An encoder body rides on a motor shaft by its own bearings, and something must keep it from turning with the shaft. About the motor's axis, the body offers a 27 mm pilot and four M2.5 threads on a 33 mm circle, at 45 degrees to the x and y axes. The motor offers M3 threads at (0, ±47), nearly in the same plane. The body stands on a foot 39 mm across and 7.5 high; the motor's threads are in a raised ring, 86 mm inside, 103 outside and 3 high, and between foot and ring there is free room. Heat moves the body about 0.1 mm along the shaft, and run-out shifts it a few hundredths sideways; neither may load its small bearings much. In rotation the body should not ring below 1 kHz. At assembly its angle has to be trimmed by 3.5 degrees each way. The yearly number is 2,000.

Stiff in rotation and soft in every other way suggests thin blades loaded along their length. Both fixings lie nearly in one plane, so the part can be a flat sheet, unstressed as it sits: hard 301 stainless, 0.5 mm thick, laser-cut because 2,000 a year hardly pays for a blanking die.

Two blades join the hub to a floating ring, and two more, at right angles, join the ring to the ears. Each is 1 mm wide and 26 long, held at both ends, with a 4 mm post at its middle. Turning pulls the posts along the blades. A sideways shift bends one pair: four halves 11 mm long give 4 x 71 = 285 N/mm, or about 240 with the give of the ring, which makes 7 N for 0.03 mm. I estimate 3,600 N m/rad in rotation and 1.2 kHz, still to be tested.

The ears have slots 9 mm long, which let an M3 screw move 3 mm each way at radius 47, a little over 3.5 degrees.

The part in FreeCAD (millimetres):

```python
"""Leaf spring. A coupling that sits unstressed: two blades, held at both ends, join the hub to a wide floating ring, and two more join that ring to the ears.

3,600 N m/rad about the shaft, so that the encoder rings at 1.2 kHz; 240 N/mm across it and 5 N/mm along it."""

import math

import FreeCAD as App
import Part
from FreeCAD import Vector

CLEARANCE = {2.5: 2.9, 3: 3.4, 4: 4.5, 6: 6.6, 8: 9.0}
LEAF_T = 0.5
LEAF_HUB_D, LEAF_RING_D = (27.1, 39), 72
BLADE_W, BLADE_L, SLIT_W, SLIT_R, POST_W, SHOULDER_W = 1, 26, 1, 0.4, 4, 5
LEAF_EAR_R, LEAF_EAR_W, LEAF_EAR_Y, LEAF_SLOT_L = 47, 18, 51.5, 9  # the slots trim the zero by 3.5 degrees each way
LEAF_PCD = 33
LEAF_SCREWS = 4

hub, ring = LEAF_HUB_D[1] / 2, LEAF_RING_D / 2
step = SLIT_W + BLADE_W


def block(length, width, x=0, y=0):
    return Part.makeBox(length, width, LEAF_T, Vector(x - length / 2, y - width / 2, 0))


def upright(shape):
    return [e for e in shape.Edges if e.BoundBox.ZLength > LEAF_T / 2]


def rounded(length, width, radius, x=0, y=0):
    box = block(length, width, x, y)
    return box.makeFillet(radius, upright(box))


def slot(length, width, y):
    a, r = (length - width) / 2, width / 2
    wire = Part.Wire([
        Part.LineSegment(Vector(-a, y - r, 0), Vector(a, y - r, 0)).toShape(),
        Part.Arc(Vector(a, y - r, 0), Vector(a + r, y, 0), Vector(a, y + r, 0)).toShape(),
        Part.LineSegment(Vector(a, y + r, 0), Vector(-a, y + r, 0)).toShape(),
        Part.Arc(Vector(-a, y + r, 0), Vector(-a - r, y, 0), Vector(-a, y - r, 0)).toShape(),
    ])
    return Part.Face(wire).extrude(Vector(0, 0, LEAF_T))


# ring, with shoulders for the outer blades and a window for the hub
disc = Part.makeCylinder(ring, LEAF_T).rotated(Vector(0, 0, 0), Vector(0, 0, 1), 90)  # seam under a shoulder
spring = disc.fuse(rounded(BLADE_L + 2 * SHOULDER_W, 2 * (ring + step), 2)).removeSplitter()
# the round part of the window stops short of its straight sides
window = Part.makeCylinder(hub + SLIT_W, LEAF_T).common(block(2 * hub, 2 * ring))
spring = spring.cut(window)
spring = spring.cut(rounded(2 * (hub + SLIT_W), BLADE_L, SLIT_R))

# hub and ears, on their posts
parts = [Part.makeCylinder(hub, LEAF_T), block(2 * (hub + step), POST_W)]
for side in (1, -1):
    parts.append(block(POST_W, 2 * SLIT_W, 0, side * (ring + step)))
    parts.append(rounded(LEAF_EAR_W, LEAF_EAR_Y - ring - step - SLIT_W, 3,
                         0, side * (ring + step + SLIT_W + LEAF_EAR_Y) / 2))
spring = spring.fuse(parts).removeSplitter()
corners = [e for e in upright(spring)
           if abs(min(abs(e.CenterOfMass.x), abs(e.CenterOfMass.y)) - POST_W / 2) < 0.01]
spring = spring.makeFillet(SLIT_R, corners)

# the slits that free the blades
cuts = []
for side in (1, -1):
    cuts.append(rounded(SLIT_W, BLADE_L, SLIT_R, side * (hub + step + SLIT_W / 2), 0))
    cuts.append(rounded(BLADE_L, SLIT_W, SLIT_R, 0, side * (ring + SLIT_W / 2)))
cuts.append(Part.makeCylinder(LEAF_HUB_D[0] / 2, LEAF_T))
for i in range(LEAF_SCREWS):
    angle = math.radians(45 + i * 360 / LEAF_SCREWS)
    centre = Vector(LEAF_PCD / 2 * math.cos(angle), LEAF_PCD / 2 * math.sin(angle), 0)
    cuts.append(Part.makeCylinder(CLEARANCE[2.5] / 2, LEAF_T, centre))
for y in (LEAF_EAR_R, -LEAF_EAR_R):
    cuts.append(slot(LEAF_SLOT_L, CLEARANCE[3], y))

result = spring.cut(cuts)
Part.show(result)
```
